The forearm is the hollow beam between a robot's elbow and wrist. Three concentric drive shafts, 45 mm across, turn inside it. Positions are measured along its axis from the elbow's.

- Rear joint at 246 mm: a 130 mm bore, 5 mm deep, that locates the part; a dowel; twelve M10 threads on a 192 mm circle.
- Front joint at 945 mm: a reducer with a 160 mm body that enters 22 mm, and twelve M8 threads on 175 mm in its flange. Behind it is a grease room.
- A bearing of 68 mm outside diameter carries the shafts, from 856 to 868 mm.
- A 5 mm pin sets the wrist's roll to zero. It goes through the front flange into the wrist, 99 mm to the right of the axis as seen from the elbow.
- On top, a hose ring's foot at 545 mm, and places where customers can add brackets.
- Bending: 10,900 N m at most at the elbow's axis, falling evenly to zero at 1,700 mm.
- Every kilogram here loads elbow and shoulder. 1,000 a year, indoors.

Low weight with high bending stiffness asks for a wide, closed tube. It is sand-cast in A356 round a single core and heat-treated to T6. A steel tube with welded flanges would need the same machining, plus straightening.

The tube tapers with the moment, from 138 mm outside at 380 mm along to 128 mm near the wrist, with walls of 12 to 13 mm. At 380 mm the worst moment is about 8,500 N m. On a section modulus of 146,000 mm³ that gives 58 MPa.

Flanges of 214 and 196 mm take the two screw circles. They are faced on the back too, so the heads sit square. A lug on the front one's rim takes the zeroing pin, which has to pass outside the reducer's 189 mm flange. A bulkhead behind the front flange holds the shafts' bearing and closes the grease room.

Three plain bosses on top are left undrilled for customers, and a milled pad takes the hose ring.

The model, in build123d:

```python
"""Forearm."""

import math
from functools import cache
from typing import NamedTuple
from build123d import *

WAYS = {"+X": (1, 0, 0), "-X": (-1, 0, 0), "+Y": (0, 1, 0), "-Y": (0, -1, 0), "+Z": (0, 0, 1), "-Z": (0, 0, -1)}
CENTRE = ((0, 0),)
PITCH = {3: 0.5, 4: 0.7, 5: 0.8, 6: 1, 8: 1.25, 10: 1.5, 12: 1.75, 16: 2, 20: 2.5}
TAP_DRILL = {3: 2.5, 4: 3.3, 5: 4.2, 6: 5, 8: 6.8, 10: 8.5, 12: 10.2, 16: 14, 20: 17.5}
CLEARANCE = {3: 3.4, 4: 4.5, 5: 5.5, 6: 6.6, 8: 9, 10: 11, 12: 13.5, 16: 17.5, 20: 22}
HEAD = {3: 5.5, 4: 7, 5: 8.5, 6: 10, 8: 13, 10: 16, 12: 18, 16: 24, 20: 30}
HOUSING = -0.02


def facing(way, x=0, y=0, z=0):
    """The plane through a point that looks along an axis."""
    return Plane((x, y, z), (0, 0, 1) if "X" in way else (1, 0, 0), WAYS[way])


def spun(plane, angle):
    return Plane(plane.location * Rot(0, 0, angle))


def flipped(plane):
    return Plane(plane.origin, plane.x_dir, -plane.z_dir)


def shifted(plane, x, y):
    return Plane(plane.location * Pos(x, y))


def polar(r, angle, x=0, y=0):
    return x + r * math.cos(math.radians(angle)), y + r * math.sin(math.radians(angle))


def circle_of(count, pcd, start=0):
    return tuple(polar(pcd / 2, start + k * 360 / count) for k in range(count))


def groups_of(count, pcd, step, middles):
    """A reducer carrier's screws stand in groups between its crankshafts."""
    return tuple(polar(pcd / 2, middle + step * (k - (count - 1) / 2)) for middle in middles for k in range(count))


class Cut(NamedTuple):
    """A machined feature; the plane looks out of the metal.
    Above the plane, depth high: flat (d by core), face (a disc), spigot (a ring round a boss of diameter core), back (the same, behind a flange).
    Below it: seat (a bore with a lead-in; its floor is open to core), sink (flat bottom), slot (d wide and core long, along x, with a lead-in), drill, ream, tap (with its pitch, if it is fine)."""
    kind: str
    at: Plane
    d: float
    depth: float
    core: float = 0
    spots: tuple = CENTRE
    pitch: float = 0


class Bolts(NamedTuple):
    """A set of socket screws; the plane is the joint face, and looks toward their heads. On aluminium each has a hard, captive washer."""
    at: Plane
    spots: tuple
    size: int
    length: float
    grip: float
    washer: float = 0

    def tapped(self):
        return Cut("tap", self.at, self.size, self.length - self.grip - self.washer + 2 * PITCH[self.size], spots=self.spots)

    def clear(self, at=None):
        return Cut("drill", (at or self.at).offset(self.grip), CLEARANCE[self.size], self.grip + 0.5, spots=self.spots)

    def sunk(self, depth, at=None, d=None):
        return Cut("sink", (at or self.at).offset(self.grip + depth), d or HEAD[self.size] + 2, depth, spots=self.spots)


class Dowels(NamedTuple):
    """Pins that lie half in each of two pieces; the plane is the joint face, and looks out of the piece that they are pressed into."""
    at: Plane
    spots: tuple
    d: float = 10
    length: float = 20

    def tight(self, at=None):
        return Cut("ream", at or self.at, self.d, self.length / 2, spots=self.spots)

    def mating(self, at=None):
        return Cut("ream", flipped(at or self.at), self.d, self.length / 2 + 1, spots=tuple((x, -y) for x, y in self.spots))

    def slot(self, at=None):
        """In place of the last pin's mating hole. It points at the pilot or the other pin, so that this one only clocks the piece."""
        x, y = self.spots[-1]
        return Cut("slot", flipped(spun(shifted(at or self.at, x, y), math.degrees(math.atan2(y, x)))), self.d, self.length / 2 + 1, self.d + SLOT_PLAY)


class Reducer(NamedTuple):
    """A cycloidal reducer; z = 0 is the back of its case flange, and its carrier's face is at z = face."""
    flange_d: float
    flange: float
    body: float
    back: float
    face: float
    carrier: float
    pilot: float
    bore: float
    case_spots: tuple
    case_screw: int
    spots: tuple
    screw: int
    dowel: tuple = ()

    @property
    def dowels(self):
        return Dowels(facing("+Z", z=self.face), self.dowel)


SHOULDER_OUT = 325
SHOULDER_UP = 650
LOWER_ARM = 1150
ELBOW_OFFSET = 300
STOCK, LEAD_IN = 4, 0.5  # machining stock on castings; chamfer on every fit
SLOT_PLAY = 2  # a dowel's slot is H7 wide, and so much longer
PILOT_PLAY = 0.2
ROLL_REDUCER = Reducer(189, 22, 160, 22, 55, 136, 80, 60, circle_of(12, 175, 15), 8, groups_of(5, 104, 24, (90, 270)), 12, ((-54, 0),))
BASE_CEILING = 172
SHOULDER_SEAT, WALL_BEHIND, MOTOR_BEHIND = 10, 54, 66  # the reducer's flange; behind it the wall, and the motor's pad, deep enough for blind threads
BALANCER_Y = 220
CRADLE_GAP, CRADLE_WALL = 196, 24
ELBOW_SEAT = 125
ELBOW_AT = facing("+Y", 0, ELBOW_SEAT, 0)
ELBOW_MOTOR_AT = spun(flipped(ELBOW_AT).offset(MOTOR_BEHIND), 180)
FOREARM_ROOT = 246
ROLL_SEAT = 945
FOREARM_SPIGOT = 130
BULKHEAD = 868
FOREARM_BOLTS = Bolts(facing("+X", FOREARM_ROOT, 0, ELBOW_OFFSET), circle_of(12, 192), 10, 40, 18, 2)
FOREARM_DOWEL = Dowels(FOREARM_BOLTS.at, (polar(88, 15),))
FOREARM_SKIN = ((107, FOREARM_ROOT - STOCK), (107, 266), (82, 267.5, 4), (79, 300, 60), (69, 380, 400), (64, 820, 200), (68, 880, 40), (77, 908, 3), (98, 910), (98, ROLL_SEAT + STOCK))
FOREARM_BOSSES = ((405, 82), (715, 78), (850, 78))  # for a user's brackets: x and top
FOREARM_BORE = 106
ROLL_CASE_BOLTS = Bolts(facing("-X", ROLL_SEAT), ROLL_REDUCER.case_spots, 8, 50, 33, 1.6)
WRIST_PIN = 5
ROLL_ZERO = 99
HOSE_CLAMP_SPOTS = ((-33, 0), (33, 0))
HOSE_PADS = {
    "turret": spun(facing("-Y", -280, BALANCER_Y - CRADLE_GAP / 2 - CRADLE_WALL - 10, 565), 90),
    "arm": spun(facing("+Y", -60, 292, 668), -80),
    "elbow": spun(facing("+Z", 0, 246, LOWER_ARM + 182), -12),
    "forearm": spun(facing("+Z", 545, 12, 76), -30)}


def hose_bolts(pad):
    return Bolts(HOSE_PADS[pad], HOSE_CLAMP_SPOTS, 8, 20, 9)


def hose_pad_cuts(pad):
    return [Cut("flat", HOSE_PADS[pad], 100, STOCK + 1, 46), hose_bolts(pad).tapped()]


def plug_port(at, depth):
    """M10 x 1, for a plug to DIN 908 or a grease nipple."""
    return [Cut("sink", at.offset(8), 18, 8), Cut("drill", at, 9, depth), Cut("tap", at, 10, 11 if depth > 16 else depth - 2, pitch=1)]


GREASE = {  # an inlet and an outlet for each gear room: the plug's face, and the way to the room
    "base": [(facing("-Z", 80, 0, BASE_CEILING), 28)],  # the lowest point of the swing reducer's room
    "turret": [(facing("+Z", *polar(125, 75), 422), 20), (facing("+Z", *polar(125, 280), 422), 20), *((facing("-Y", SHOULDER_OUT, SHOULDER_SEAT - WALL_BEHIND, SHOULDER_UP + z), 22) for z in (138, -138))],
    "elbow": [*((shifted(ELBOW_MOTOR_AT, *spot), 38) for spot in ((110, 0), (0, 110))), (facing("+Z", 190, 0, ELBOW_OFFSET + 133), 40), (facing("-Y", 190, -133, ELBOW_OFFSET), 40)],
    "forearm": [(facing(way, BULKHEAD + 18).offset(67), 20) for way in ("+Z", "-Z")],  # roll reducer
    "fork": [*((facing(way, 0, y).offset(r), 16) for y, r in ((-112, 106), (76, 85)) for way in ("+Z", "-Z")), (facing("+Z", -165).offset(54), 24), (facing("-Z", -112).offset(35), 16)],  # both cheeks, and the nose
    "tilt": [(facing(way, x, y).offset(r), depth) for x, y, r, depth in ((0, 15, 63, 36), (100, 0, 37, 14)) for way in ("+Z", "-Z")]}  # last mitre pair, twist reducer
FOREARM_CUTS = [
    Cut("face", facing("-X", FOREARM_ROOT - 4), 146, STOCK + 1, 100), Cut("spigot", facing("-X", FOREARM_ROOT), 220, STOCK + 1, FOREARM_SPIGOT - PILOT_PLAY / 2),
    Cut("drill", facing("-X", FOREARM_ROOT), 11, 22, spots=FOREARM_BOLTS.spots), Cut("back", facing("+X", FOREARM_ROOT + FOREARM_BOLTS.grip), 220, 6, 171), FOREARM_DOWEL.mating(facing("+X", FOREARM_ROOT)),
    Cut("face", facing("+X", ROLL_SEAT), 218, STOCK + 1, 148), Cut("seat", facing("+X", ROLL_SEAT), ROLL_REDUCER.body, 24, 100), Cut("ream", facing("+X", ROLL_SEAT, -ROLL_ZERO), WRIST_PIN, 36),
    Cut("face", facing("+X", BULKHEAD), 84, STOCK + 1, 52), Cut("seat", facing("+X", BULKHEAD), 68 + HOUSING, 13, 52),
    Cut("drill", facing("+X", ROLL_SEAT), 9, 36, spots=ROLL_CASE_BOLTS.spots), Cut("back", ROLL_CASE_BOLTS.at.offset(ROLL_CASE_BOLTS.grip), 218, 6, 158), *hose_pad_cuts("forearm"),
    *(cut for port in GREASE["forearm"] for cut in plug_port(*port))]


def outline(corners):
    """A sketch through corners (x, y) or (x, y, radius)."""
    with BuildSketch() as sketch:
        with BuildLine():
            Polyline(*(corner[:2] for corner in corners), close=True)
        make_face()
        for x, y, *radius in corners:
            if radius:
                fillet(sketch.vertices().sort_by_distance((x, y, 0))[0], radius[0])
    return sketch.sketch


def oblong(length, width, radius, x=0, y=0):
    with BuildSketch() as sketch:
        with Locations((x, y)):
            RectangleRounded(length, width, radius)
    return sketch.sketch


def long_hole(length, width):
    with BuildSketch() as sketch:
        SlotOverall(length, width)
    return sketch.sketch


def slab(sketch, z0, z1, at=Plane.XY, mode=Mode.ADD, taper=0, edges=(0, 0)):
    """Extrudes a sketch from z0 to z1 over a plane; edges rounds its first and its last rim."""
    with BuildPart() as feature:
        extrude(sketch.moved(Pos(0, 0, z0)), abs(z1 - z0), dir=(0, 0, 1 if z1 > z0 else -1), taper=taper)
        for z, radius in zip((z0, z1), edges):
            if radius:
                fillet(feature.edges().filter_by_position(Axis.Z, z - 0.01, z + 0.01), radius)
    return add(feature.part.moved(at.location), mode=mode)


def turned(profile, at=Plane.XY, mode=Mode.ADD):
    """Revolves corners (r, z) or (r, z, radius) about a plane's normal."""
    half = Plane(at.origin, at.x_dir, -at.y_dir).location * outline(profile)
    return revolve(half, Axis(at.origin, at.z_dir), mode=mode)


def barrel(skin, at=Plane.XY, mode=Mode.ADD):
    """The same, solid to the axis."""
    return turned(((0, skin[0][1]), *skin, (0, skin[-1][1])), at, mode)


def pilot_hole(cut):
    """Diameter and full depth of the drill that goes before a tap or reamer."""
    if cut.kind == "tap":
        return (cut.d - cut.pitch, cut.depth + 2 * cut.pitch) if cut.pitch else (TAP_DRILL[cut.d], cut.depth + 2 * PITCH[cut.d])
    return (round(cut.d - (0.3 if cut.d < 13 else 0.5), 1), cut.depth + 1) if cut.kind == "ream" else (cut.d, cut.depth)


def cutter(cut):
    """The metal that a cut takes away at one spot."""
    r = cut.d / 2
    with BuildPart() as chips:
        if cut.kind == "flat":
            slab(oblong(cut.d, cut.core, 10), 0, cut.depth)
        elif cut.kind == "face":
            barrel(((r, 0), (r, cut.depth)))
        elif cut.kind in ("spigot", "back"):
            turned(((cut.core / 2, 0), (r, 0), (r, cut.depth), (cut.core / 2, cut.depth)))
        elif cut.kind == "seat":
            barrel(((r, -cut.depth), (r, -LEAD_IN), (r + LEAD_IN, 0)))
        elif cut.kind == "sink":
            barrel(((r, -cut.depth), (r, 0)))
        elif cut.kind == "slot":
            slab(long_hole(cut.core, cut.d), -cut.depth, 0)
            slab(long_hole(cut.core + 2 * LEAD_IN, cut.d + 2 * LEAD_IN), 0, LEAD_IN, facing("-Z"), taper=45)
        else:
            d, deep = pilot_hole(cut)
            step = ((d / 2, -cut.depth), (r, -cut.depth)) if d < cut.d else ()
            barrel(((0.1, 0.06 - deep - 0.3 * d), (d / 2, -deep), *step, (r, 0)))
    return chips.part


def machine(cuts):
    """Faces first, then seats and counterbores, then holes."""
    for kinds in (("flat", "face", "spigot", "back"), ("seat", "sink", "slot"), ("drill", "ream", "tap")):
        tools = [tool.moved(cut.at.location * Pos(*spot)) for cut in cuts if cut.kind in kinds for tool in [cutter(cut)] for spot in cut.spots]
        if tools:
            add(tools, mode=Mode.SUBTRACT, clean=False)


def hose_pad(pad, depth, stock=STOCK):
    slab(oblong(90, 34, 14), stock, -depth, HOSE_PADS[pad], taper=-3)


@cache
def forearm_skin():
    with BuildPart() as skin:
        barrel(((FOREARM_SPIGOT / 2 + STOCK, FOREARM_ROOT - 4 - STOCK), (FOREARM_SPIGOT / 2 + STOCK, FOREARM_ROOT - STOCK), *FOREARM_SKIN), spun(facing("+X"), 90))
        hose_pad("forearm", 34)
        slab(oblong(16, 26, 7, 0, ROLL_ZERO - 5), ROLL_SEAT - 34, ROLL_SEAT + STOCK - 1, facing("+X"))
        for x, top in FOREARM_BOSSES:
            barrel(((17, 56), (13, top, 3)), facing("+Z", x))
    return skin.part


@cache
def forearm_room():
    r = FOREARM_BORE / 2
    with BuildPart() as room:
        barrel(((r, FOREARM_ROOT - 70), (r, 262, 10), (r + 11, 290, 30), (r + 3, 380, 200), (r - 1, BULKHEAD - 20, 6), (28, BULKHEAD - 18), (28, BULKHEAD + STOCK), (38, BULKHEAD + STOCK), (42, BULKHEAD - 1),
                (r - 1, BULKHEAD - 1, 4), (r, ROLL_SEAT - 20), (76, ROLL_SEAT - 20), (76, ROLL_SEAT + 70)), spun(facing("+X"), 90))
    return room.part


skin = forearm_skin()
room = forearm_room()
cuts = FOREARM_CUTS

with BuildPart() as piece:
    add(skin, clean=False)
    add(room, mode=Mode.SUBTRACT, clean=False)
    machine(cuts)

result = piece.part
```
